Six power transistors on a circuit board must pass their heat to an aluminium lid.

- Transistors: 3.3 mm square, in one row at 3.9 mm pitch, so 22.8 mm from end to end. All tops are level.
- Lid: flat, parallel, 1.7 mm above the tops. It is screwed down, and the gap varies a little from unit to unit.
- The part stays on the lid when that is removed for repair.
- It must insulate, and must not load the solder joints hard.
- 1,500 a year.

The gap varies, so a rigid bridge would either miss the transistors or press on their solder. A soft sheet of filled silicone takes up the difference, conducts heat and insulates.

I choose 2 mm sheet. In the 1.7 mm gap it is squeezed by 0.3 mm, or 15 %, which keeps it in contact when a gap comes out slightly larger.

One strip serves all six. At 4 x 23 mm it overlaps the row by 0.35 mm on each side and 0.1 mm at each end. Corners have a 0.5 mm radius. A steel-rule die cuts it cheaply, and it is stuck to the lid.

CAD program (build123d, mm):

```python
"""Thermal pad."""

from build123d import *

PAD_W, PAD_L, PAD_T, PAD_R = 4, 23, 2, 0.5  # squeezed to 1.7

with BuildPart() as pad:
    with BuildSketch():
        RectangleRounded(PAD_W, PAD_L, PAD_R)
    extrude(amount=PAD_T)

result = pad.part
```
